Background: a paper platform is carried by two parallel bars, 200 apart, which reach out from a lifting carriage through a wall. This is the front one.

Distances are from the carriage's column line toward the platform, heights from the carriage's top, in mm.
- Carriage: reaches to 21; M5 threads at -12 and +12.
- Wall: from 24.3 to 27, with a vertical slot only 8 wide, to keep fingers out.
- Platform: underside at 15.9, from 30 to 255, held by one M4 screw at 45.
- At the top of the travel a fixed plate lies 15.6 above the carriage, as far out as 27.
- Worst load: something holds down the platform's far front corner while it rises. That puts 141 N on this bar, 255 out.
- The bar must not rub in the slot.
- Yearly need: 150.

The slot decides the strength. The bar may be only 6 wide there, which leaves 1 mm on each side. I start from 15.875 square S355 bar, saw it to 251 and mill the rest; zinc plating protects it.

Over the carriage and through the wall the bar is rebated to 12.7 high. At full height it would hit the fixed plate; now it clears it by 2.9. The M5 heads sink into counterbores 5.5 deep for the same reason.

The neck runs from 22 to 30. Its section modulus is 6 x 12.7²/6 = 161 mm³, and 141 N x 233 mm gives 204 MPa. S355 yields at 355, so it holds; ordinary mild bar at 235 would leave little in hand. Beyond the neck the full section supports the platform out to 231, with a tapped M4 hole at 45.

CAD program (build123d, mm):

```python
"""Front platform arm."""

from build123d import *

CLEAR = {3: 3.4, 4: 4.5, 5: 5.5}
LIFT_X = 239
LIFT_Y = 154
BAR_T = 12.7
ARM_Y, ARM_W, ARM_END_X = (LIFT_Y - 100, LIFT_Y + 100), 15.875, 470
ARM_REBATE, ARM_SCREW_X, PLATFORM_SCREW_X = (-20, 30), (-12, 12), (284, 440)
ARM_NECK = (22, ARM_REBATE[1])
ARM_NECK_W = 6
UP = (0, 0, 1)
RIGHT = (1, 0, 0)
REAR = (0, 1, 0)
CUT = Mode.SUBTRACT


def sketch_plane(axis, level):
    """The plane across an axis (or over another plane) at a level, and the way in which levels rise."""
    if isinstance(axis, Plane):
        return axis.offset(level), axis.z_dir
    return {"X": (Plane.YZ.offset(level), RIGHT), "Y": (Plane.XZ.offset(-level), REAR), "Z": (Plane.XY.offset(level), UP)}[axis]


def outline(plane, corners):
    """A closed sketch through corners (u, v) or (u, v, radius)."""
    with BuildSketch(plane) as sketch:
        Polygon(*[c[:2] for c in corners], align=None)
        for u, v, radius in (c for c in corners if len(c) == 3):
            fillet(sketch.vertices().sort_by_distance((u, v, 0))[0], radius)
    return sketch.sketch


def prism(axis, span, corners, mode=Mode.ADD):
    plane, way = sketch_plane(axis, span[0])
    extrude(outline(plane, corners), span[1] - span[0], dir=way, mode=mode)


def block(x, y, z, mode=Mode.ADD):
    prism("Z", z, [(x[0], y[0]), (x[1], y[0]), (x[1], y[1]), (x[0], y[1])], mode)


def bosses(axis, span, d, places=((0, 0),), mode=Mode.ADD):
    plane, way = sketch_plane(axis, span[0])
    with BuildSketch(plane) as sketch:
        with Locations(*places):
            Circle(d / 2)
    extrude(sketch.sketch, span[1] - span[0], dir=way, mode=mode)


def holes(axis, span, d, places=((0, 0),)):
    bosses(axis, span, d, places, CUT)


PLATFORM_SCREWS = [(PLATFORM_SCREW_X[0], ARM_Y[0])] + [(x, ARM_Y[1]) for x in PLATFORM_SCREW_X]  # the rear two lie under the stack
thread = 4
screws = PLATFORM_SCREWS[:1]

width = (-ARM_W / 2, ARM_W / 2)
with BuildPart() as part:
    block((ARM_REBATE[0], ARM_END_X - LIFT_X), width, (0, ARM_W))
    block(ARM_REBATE, width, (BAR_T, ARM_W), CUT)
    for side in (-1, 1):
        block(ARM_NECK, (side * ARM_NECK_W / 2, side * ARM_W), (0, ARM_W), CUT)
    holes("Z", (0, BAR_T), CLEAR[5], [(x, 0) for x in ARM_SCREW_X])
    holes("Z", (BAR_T - 5.5, BAR_T), 9.5, [(x, 0) for x in ARM_SCREW_X])
    holes("Z", (0, ARM_W), thread, [(x - LIFT_X, 0) for x, _ in screws])

result = part.part
```
